- Turns the notes on a cam into the rise of a rod that opens an automaton bird's beak.
- Datum: the lever's shaft; positions to the left and up.
- Hub: the lever is soldered on a sleeve seat, 6 mm in diameter.
- Cam: 2 mm thick, centred 26.9 mm left and 26.9 below. Its rim is 30 mm in radius, with notes up to 1 mm high, the lower ones only 2 mm apart; hollows have a 0.8 mm radius. It is timed for contact 19.6 mm left and 2.2 above.
- Rod: its foot is a 1.5 mm wire lying across the lever, 45 mm left, with its underside 12.5 above. It must rise 2.3 mm for a full note.
- The rod presses down with about 0.4 N; up to ten notes a second.
- 200 a year.

The two arms give the stroke: 45/19.6 makes 2.3 mm at the rod from 1 mm at the cam. The rod's load puts about 0.4 × 45/19.6 = 0.9 N on the cam, so strength decides little and shape decides most.

The lever is cut by laser from 2 mm steel, as thick as the cam, and tumbled so that its edges slide. Steel wears well on a brass cam.

A short finger reaches down to the rim. Its nose has a radius of only 0.5 mm, so it can reach the bottom of the 0.8 mm hollows between quick notes. The beam itself stays clear: at its closest it passes the highest notes with about 1 mm to spare.

The far end is a round toe of 3 mm radius, on which the wire can slide as the lever swings. The eye is 6.05 mm, which leaves a thin gap for solder round the sleeve.

The model, in CadQuery:

```python
"""Beak lever. The push rod rests on its toe."""

import math
import cadquery as cq

BARREL_AT = (42, 88)
ROD_D = 1.5


def polar(r, angle, about=(0, 0)):
    return about[0] + r * math.cos(math.radians(angle)), about[1] + r * math.sin(math.radians(angle))


def bearing(a, b):
    """The direction from point a to point b, in degrees."""
    return math.degrees(math.atan2(b[1] - a[1], b[0] - a[0]))


SOLDER_GAP = 0.05
GREAT = (0.7, 105, 15, 0.3)
CAMS_AT = polar(GREAT[0] * (GREAT[1] + GREAT[2]) / 2, 215, BARREL_AT)
RIGHT_SHAFT = polar(38, 45, CAMS_AT)
SLEEVE_SEAT = 6
LEVER_T = 2
BOSS_R = 5
SONG_R = 30
SONG_NOSE = 0.5
TOUCH = 0.01
BEAK_NOSE_AT = 76
TOE_R = 3
HOOK_AT = (-10.5, 104)


def limb(*nodes, thickness, about=(0, 0)):
    """A limb of a lever: circles (x, y, radius), each joined to the next by its tangents."""
    nodes = [((x - about[0], y - about[1]), r) for x, y, r in nodes]
    body = cq.Workplane("XY")
    for (a, ra), (b, rb) in zip(nodes, nodes[1:]):
        way, spread = bearing(a, b), math.degrees(math.acos((ra - rb) / math.dist(a, b)))
        body = body.union(
            cq.Workplane("XY")
            .moveTo(*polar(ra, way + spread, a))
            .threePointArc(polar(ra, way + 180, a), polar(ra, way - spread, a))
            .lineTo(*polar(rb, way - spread, b))
            .threePointArc(polar(rb, way, b), polar(rb, way + spread, b))
            .close()
            .extrude(thickness)
        )
    return body


def finger(r, angle, nose, length, root):
    """The root and the tip of a finger that rests on a cam of radius r."""
    return (*polar(r + nose + length, angle, CAMS_AT), root), (*polar(r + nose + TOUCH, angle, CAMS_AT), nose)


BEAK_FINGER = finger(SONG_R, BEAK_NOSE_AT, SONG_NOSE, 5.8, 2.4)
BEAK_TOE = (HOOK_AT[0], HOOK_AT[1] - ROD_D / 2 - TOUCH - TOE_R)
pivot = RIGHT_SHAFT
limbs = [((*RIGHT_SHAFT, BOSS_R), BEAK_FINGER[0], (*BEAK_TOE, TOE_R)), BEAK_FINGER]
thickness = LEVER_T

part = cq.Workplane("XY")
for nodes in limbs:
    part = part.union(limb(*nodes, thickness=thickness, about=pivot))

bore = cq.Workplane("XY").circle((SLEEVE_SEAT + SOLDER_GAP) / 2).extrude(thickness)

result = part.cut(bore)
```
